Two clamps hold each motor mount on a hexacopter's round arm. This piece is the lower half of one clamp. Heights are from the tube's axis.

- The tube is 25 mm in diameter and thin-walled.
- A matching upper half ends 0.5 mm above the axis. Two M3 screws come down through it, 15.5 mm either side of the axis, and reach 7.5 mm below it.
- A 2 mm plate lies against this piece's underside, 15.5 mm below the axis. Two M3 screws come up through the plate on the same lines and reach 9.5 mm below the axis.
- The halves must grip the tube before they meet.
- The motor pulls up with 41 N or is pushed down with 50 N, shared by two clamps.
- Annual quantity: 3,600.

Both pairs of screws lie on the same two lines, so one M3 hole on each, tapped right through, serves them both. The upper screws engage over 7 mm and the lower over 6, with 2 mm between their ends. No nuts are needed.

The half is a 6061 block, 38 mm wide, 15 mm high and 6 mm thick along the tube, cut from bar and milled. It stops 0.5 mm below the tube's axis. With the upper half that makes a 1 mm gap, so the screws squeeze the tube and not the blocks.

The saddle is cut to the tube's own 25 mm and leaves 3 mm of metal underneath. Beside it, 1.5 mm stays between tube and thread, and 2 mm outside the thread. The block is anodised.

The model, in FreeCAD:

```python
"""Lower clamp, drawn upside down: the tube's axis is the x axis, and the clamp's underside lies on top, at z = 15.5.

Tapped through: on the arm, the clamp screws enter from above, the lower motor plate's screws from below.
"""

import FreeCAD as App
import Part
from FreeCAD import Vector

TUBE_D = 25  # standard 25 x 23 carbon tube, ground to h9
M3 = 3
CLAMP_L, CLAMP_T, CLAMP_H, CLAMP_GAP = 38, 6, 15, 1
MOUNT_PITCH = (51, 31)
MOUNT_H = CLAMP_H + CLAMP_GAP / 2
hole = M3

clamp = Part.makeBox(CLAMP_T, CLAMP_L, CLAMP_H, Vector(-CLAMP_T / 2, -CLAMP_L / 2, CLAMP_GAP / 2))
tube = Part.makeCylinder(TUBE_D / 2, CLAMP_T, Vector(CLAMP_T / 2, 0, 0), Vector(-1, 0, 0))
holes = [
    Part.makeCylinder(hole / 2, MOUNT_H + 1, Vector(0, y, 0))
    for y in (-MOUNT_PITCH[1] / 2, MOUNT_PITCH[1] / 2)
]

result = clamp.cut([tube] + holes).removeSplitter()
Part.show(result)
```
